Two braces cross to form an X between the front legs of a foosball table, and two more at the back. They stop the table from swaying lengthwise. Design one brace to serve in all four places.

Datum: the crossing point, midway between the legs.
- The legs' inner faces are upright, 1,172 mm apart.
- Each brace's axis slopes 9.8° from level, one each way. Both lie in the same plane, front and back faces flush.
- Steel channels hold the ends: 84 mm wide inside, 40 mm deep. Each has two holes, 34 and 136 mm along the axis from the leg.
- Lag screws 8 x 40 mm go through these holes from the front, with 4.5 mm of washer and steel under the head.
- A 200 N push at the table's end puts about 130 N on each brace end.
- Seen from all sides; kicked by shoes.
- 1,200 a year.

The forces are small, so looks, kicks and screws set the section. Ash is hard enough for shoes and holds lag screws well. At 82 x 40 mm the brace fills its channel with 2 mm to spare across. The screws reach 35.5 mm into the 40 mm thickness, so their tips stay inside. The long edges are rounded to 4 mm.

Flush faces call for a half-lap: each brace loses half its thickness, 20 mm, where the other crosses. At 19.6° between them the lap is long, about 245 mm along each edge, which gives plenty of glue area. It is 0.3 mm wider than the other brace.

The ends are cut upright, 1 mm clear of each leg, so the glued X can be lifted into place.

The 5.5 mm pilots go right through. With the lap in the middle and the holes symmetrical, one shape serves all four places when turned over.

CAD program (OpenSCAD, mm):

```openscad
/*
Brace, lying flat: x runs along its axis and z through its thickness.

The origin is the crossing point, at mid-thickness. In the table the axis slopes 9.8 degrees and the faces stand upright.
*/

$fn = 96;

GLUE_GAP = 0.3;
END_PLAY = 1;
LEG = 100;
LEG_X = 636;
LEG_INNER = LEG_X - LEG / 2;
BRACE_H = 82;
BRACE_T = 40;
BRACE_R = 4;
BRACE_ANGLE = 9.8;
BRACE_REACH = LEG_INNER / cos(BRACE_ANGLE);
CROSS_L = 2 * (LEG_INNER - END_PLAY);
BRACE_HOLES = [34, 136];
LAG_PILOT = 5.5;
SIGNS = [-1, 1];
BRACE_PILOTS = [for (s = SIGNS, x = BRACE_HOLES) [s * (BRACE_REACH - x), 0]];

module ends() {
    rotate(-BRACE_ANGLE)
        cube([CROSS_L, CROSS_L, 2 * BRACE_T], center = true);
}

// half-lap
module lap() {
    rotate(-2 * BRACE_ANGLE)
        translate([-BRACE_REACH / 2, -(BRACE_H + GLUE_GAP) / 2, 0])
            cube([BRACE_REACH, BRACE_H + GLUE_GAP, BRACE_T]);
}

module pilots() {
    for (p = BRACE_PILOTS)
        translate(p)
            cylinder(d = LAG_PILOT, h = 2 * BRACE_T, center = true);
}

module bar() {
    rotate([90, 0, 90])
        linear_extrude(height = 2 * (BRACE_REACH + BRACE_H), center = true)
            offset(r = BRACE_R)
                offset(delta = -BRACE_R)
                    square([BRACE_H, BRACE_T], center = true);
}

module brace() {
    difference() {
        intersection() {
            bar();
            ends();
        }
        lap();
        pilots();
    }
}

brace();
```
